Design the screw that drives a 50 mm slide at up to 2,400 rpm, with 75 N of thrust and 0.124 N m. Measured from the front face of its bearings, a bronze nut with a two-start thread of 5 mm lead, 6.5 mm minor and 8.3 major diameter, its grooves 1 mm wide at the bottom between flanks at 30 degrees to each other, works between 9.5 and 71 mm ahead; beyond the nut the screw runs inside a rod of 9 mm bore. Behind that face come two bearings of 5 mm bore, 10 mm long together, a 0.5 mm shim and an M5 x 0.5 lock nut 2.7 thick. A belt pulley of 4 mm bore sits from 18 to 29.5 mm, with two M3 set screws at right angles; the belt pulls it sideways with 20 N, at 26 mm. A fitter must be able to turn the screw from the rear with a 3 mm socket spanner. The slide needs to run for long periods on grease; 3,000 screws a year.

The thread slides under load, so I use 420 stainless: the thread is cut, induction hardened to 50 HRC, polished and chromed. It is 8 mm across with a 6.2 mm root, which leaves 0.15 mm at the nut's crests and roots and 0.12 mm of radial play before the flanks meet, and runs to 75 mm ahead of the bearings, past the nut's last position.

A collar 8 mm across is the bearing shoulder. The 5 mm journal is ground, and a relief at 9.5 to 10.6 mm ends the lock nut's thread under the shim, so the nut clamps both inner rings against the collar.

The tail is 3.98 mm for the pulley, with a flat 1.5 mm from the axis for one set screw. The last 2.7 mm is a 3 mm hexagon, and the flat runs on as one of its faces. At the flat, 124 N mm gives about 15 MPa in torsion. The belt asks more: its 20 N, 16 mm behind the bearings, bend the 4.2 mm relief with 320 N mm, or 44 MPa. Even trebled at the relief's sharp corners that is 132 MPa, against some 250 MPa that soft 420 bears in lasting rotation, so the thin tail is strong enough.

The model, in build123d:

```python
"""Lead screw."""

import math
from build123d import *

LEAD_IN = 0.3
BODY_L = 106
BEARING_BORE = 5
BEARING_AT = 88
LEAD = 5
STARTS = 2
SCREW_D = 8
SCREW_ROOT = 6.2
FLANK_ANGLE, GROOVE_TIP = 30, 1
SCREW_TIP, SCREW_RELIEF_D, SCREW_RELIEF_L, COLLAR_L = -75, 6, 5, 2.5  # from the bearing shoulder
TAIL_RELIEF_D, TAIL_RELIEF = 4.2, (9.5, 10.6)
TAIL_D, TAIL_PLAY, TAIL_FLAT_FROM, HEX_AF, HEX_L = 4, 0.02, 0.5, 3, 2.7  # for a 3 mm socket spanner
PULLEY_AT = BODY_L
PULLEY_HUB = 4.5
PULLEY_FACE = 7
PULLEY_L = PULLEY_HUB + PULLEY_FACE
TAIL_FROM = PULLEY_AT - BEARING_AT
SCREW_END = TAIL_FROM + PULLEY_L + HEX_L


def turned(outline):
    """A section of radii and lengths, ready to revolve about Z."""
    with BuildSketch(Plane.XZ) as section:
        Polygon(*outline, align=None)
    return section.sketch


def thread_groove(root, mouth):
    """One turn of one start, from its root radius to the mouth radius."""
    half = GROOVE_TIP / 2 + abs(mouth - root) * math.tan(math.radians(FLANK_ANGLE / 2))
    with BuildPart() as groove:
        with BuildLine() as path:
            Helix(LEAD, LEAD, root)
        sweep(turned([(root, -GROOVE_TIP / 2), (mouth, -half), (mouth, half), (root, GROOVE_TIP / 2)]), path.line, is_frenet=True)
    return groove.part


def lead_screw_outline():
    """Radii and lengths from the tip to the tail."""
    r, relief, journal, tail = SCREW_D / 2, SCREW_RELIEF_D / 2, BEARING_BORE / 2, (TAIL_D - TAIL_PLAY) / 2
    thread_end = -COLLAR_L - SCREW_RELIEF_L
    return [(relief, SCREW_TIP), (r, SCREW_TIP + 1), (r, thread_end - 1), (relief, thread_end), (relief, -COLLAR_L), (r, -COLLAR_L), (r, 0),
            (journal, 0), (journal, TAIL_RELIEF[0]), (TAIL_RELIEF_D / 2, TAIL_RELIEF[0]), (TAIL_RELIEF_D / 2, TAIL_RELIEF[1]), (journal, TAIL_RELIEF[1]),
            (journal, TAIL_FROM - 0.2), (journal - 0.2, TAIL_FROM), (tail, TAIL_FROM), (tail, SCREW_END - LEAD_IN), (tail - LEAD_IN, SCREW_END)]


groove, pitch = thread_groove(SCREW_ROOT / 2, SCREW_D / 2 + 0.2), LEAD / STARTS
with BuildPart() as thread:
    outline = lead_screw_outline()
    revolve(turned([(0, SCREW_TIP), *outline[:4], (0, outline[3][1])]), Axis.Z)
    for k in range(-2, round((outline[3][1] - SCREW_TIP) / pitch) + 1):
        with Locations((0, 0, SCREW_TIP + k * pitch)):
            add(groove, mode=Mode.SUBTRACT)
with BuildPart() as screw:
    revolve(turned([(0, outline[3][1]), *outline[3:], (0, SCREW_END)]), Axis.Z)
    with Locations((HEX_AF / 2, 0, TAIL_FROM + TAIL_FLAT_FROM)):  # flat for the set screw
        Box(TAIL_D, TAIL_D, SCREW_END, align=(Align.MIN, Align.CENTER, Align.MIN), mode=Mode.SUBTRACT)
    with BuildSketch(Plane.XY.offset(SCREW_END)):  # manual drive
        Circle(TAIL_D)
        RegularPolygon(HEX_AF / 2, 6, major_radius=False, rotation=30, mode=Mode.SUBTRACT)
    extrude(amount=-HEX_L, mode=Mode.SUBTRACT)
    add(thread.part)

result = screw.part
```
